- Closes the front of a printer's base, behind the operator's knees, and hides air valves and hoses.
- Datum: middle of the top front edge of the bottom tube, which is 40 mm deep.
- Side tubes: inner faces 548 mm left and right of the datum.
- Upper tube: underside 477 mm above the datum, 100 mm high.
- Flush M5 rivet nuts, at the middle and 480 mm to each side: three in the upper tube's front face, 486 mm above the datum, and three in the bottom tube's top face, 14 mm behind the datum.
- The front faces of all these tubes lie in one plane. The panel may stand at most 5 mm in front of it, to leave knee room.
- The inside can be reached from the machine's sides and back.
- Takes knocks from knees and shoes; indoor factory air, wiped with cleaner.
- 100 a year.

The panel must resist knees over a span of more than a metre without taking knee room. I use 1.5 mm DC01, laser-cut, folded and painted; 100 a year would not repay a press tool.

Both sides and the foot fold back 25 mm, which stiffens the edges and keeps them away from hands. The panel is 1,090 wide, so 3 mm stays free at each side tube. The foot rests on the bottom tube and carries the weight. The side flanges stop 4 mm under the upper tube, while the face goes on to 495 mm and overlaps that tube by 18. The sheet stands 1.5 mm proud of the tubes, and the button heads of its screws 4.25.

Flanges end 4 mm short of the lower corners, so the folds do not collide. Three M5 screws hold the head from the front. Three more go down through the foot and are driven from inside the base. Without holes to match the rivet nuts, the panel couldn't be fastened. So it has 5.5 mm holes at the middle and 480 mm to each side: three in the face, 486 mm above the datum, and three in the foot, 14 mm behind the datum.

The model, in build123d:

```python
"""Front panel. Its sides and foot are folded back; its head lies on the upper tube.
The origin is on the panel's front face, 1.5 in front of the brief's datum; y points into the base and z up."""

from build123d import *

BASE_TOP = 730
SOLE = 110
SILL = 40
TOP_T = 3
PANEL_T = 1.5
BEARER_H = 100
FRAME_TOP = BASE_TOP - TOP_T
STILE_H = FRAME_TOP - BEARER_H - SOLE - SILL
FRONT_PANEL_W, FRONT_PANEL_H, PANEL_LIP = 1090, 495, 25
SCREW_HOLE, SCREW_XS = 5.5, (-480, 0, 480)  # clears M5
HEAD_SCREW_Z, FOOT_SCREW_Y = 486, 14 + PANEL_T  # the rivet nuts, from the panel's origin
UP = (0, 0, 1)
RIGHT = (1, 0, 0)
BACK = (0, 1, 0)
CUT = Mode.SUBTRACT
STANDING = (Align.CENTER, Align.CENTER, Align.MIN)


def at(x=0, y=0, z=0, way=UP, across=None):
    """A place whose z axis points along way."""
    return Location(Plane((x, y, z), across or (BACK if abs(Vector(way).X) > 0.01 else RIGHT), way))


def outline(corners, plane=Plane.XY):
    """A sketch through the corners; a third number rounds that corner."""
    with BuildSketch(plane) as sketch:
        Polygon(*[c[:2] for c in corners], align=None)
        for x, y, radius in (c for c in corners if len(c) == 3):
            fillet(sketch.vertices().sort_by_distance((x, y, 0))[0], radius)
    return sketch.sketch


def folded(line, thickness, plane, radius=None):
    """The section of a bent sheet that lies to the left of the line."""
    radius, points = radius or thickness, [Vector(p) for p in line]
    ways = [(b - a).normalized() for a, b in zip(points, points[1:])]
    near, far = [], []
    for point, before, after in zip(points, [ways[0], *ways], [*ways, ways[-1]]):
        other = point + Vector(UP).cross(before + after) * (thickness / (1 + before.dot(after)))
        turn = before.cross(after).Z
        near.append((point.X, point.Y, radius + thickness * (turn > 0))[: 3 if turn else 2])
        far.append((other.X, other.Y, radius + thickness * (turn < 0))[: 3 if turn else 2])
    return outline(near + far[::-1], plane)


def boss(diameter, length, *places, mode=Mode.ADD):
    with Locations(*places or [at()]):
        Cylinder(diameter / 2, length, align=STANDING, mode=mode)


def bore(diameter, depth, *places, lead_in=0):
    boss(diameter, depth, *places, mode=CUT)
    if lead_in:
        with Locations(*places or [at()]):
            Cone(diameter / 2 + lead_in, diameter / 2, lead_in, align=STANDING, mode=CUT)


half, relief = FRONT_PANEL_W / 2, 2 * PANEL_T + 1
with BuildPart() as panel:
    extrude(folded([(-half, PANEL_LIP), (-half, 0), (half, 0), (half, PANEL_LIP)], PANEL_T, Plane.XY.offset(relief)), amount=STILE_H - 2 * relief)
    extrude(folded([(0, FRONT_PANEL_H), (0, 0), (PANEL_LIP, 0)], PANEL_T, Plane.YZ), amount=half - relief, both=True)
    bore(SCREW_HOLE, PANEL_T, *[at(x, 0, HEAD_SCREW_Z, BACK) for x in SCREW_XS])  # through the face
    bore(SCREW_HOLE, PANEL_T, *[at(x, FOOT_SCREW_Y) for x in SCREW_XS])  # through the foot

result = panel.part
```
